A link in a rover's suspension ends in a rod end, which is screwed to the flat side of an aluminium crank. This part sits between the rod end's ball and the crank.
- Datum: the crank's face.
- An M5 screw passes through ball and spacer into the crank and clamps with 4.3 kN.
- The ball is 8 mm wide, with flat ends 7.7 mm across.
- The rod end's shank is 9 mm thick, so it stands 0.5 mm beyond the ball's end on each side. As the crank swings, its edge passes under the shank, which must clear it by at least 1 mm.
- The link pulls with up to 690 N, square to the screw, at the ball's middle.
- The joint must not open under that pull.
- Eight a year.

The shank would rub on the crank by 0.5 mm, so the ball has to stand off. Two millimetres leaves 1.5 mm clear.

Longer would be worse. The pull acts 2 + 4 = 6 mm from the crank, which makes 4.1 N m. The clamped ring, 7.5 mm outside and 5.1 inside, stays shut to 4.3 kN x 1.37 mm = 5.9 N m. Each further millimetre would use up 0.7 of that.

The outside is as large as the ball's flat end allows, because a wider ring resists tilting better. The bore just clears the screw.

The screw alone presses with 4300 N / 24 mm² = 180 MPa, and the pull brings one edge to about 300. That rules out plastic. I turn the ring from 303 stainless bar; its edge may bed in a little, so the screw should be checked after the first runs.

The part in OpenSCAD (millimetres):

```openscad
// Ball spacer.

$fn = 96;

BALL_SPACER = [7.5, 2];  // outside, length
bore = 5.1;

eps = 0.01;

d = BALL_SPACER[0];
length = BALL_SPACER[1];

module barrel(d, z0, z1) {
    translate([0, 0, z0])
        cylinder(d = d, h = z1 - z0);
}

difference() {
    barrel(d, 0, length);
    barrel(bore, -eps, length + eps);
}
```
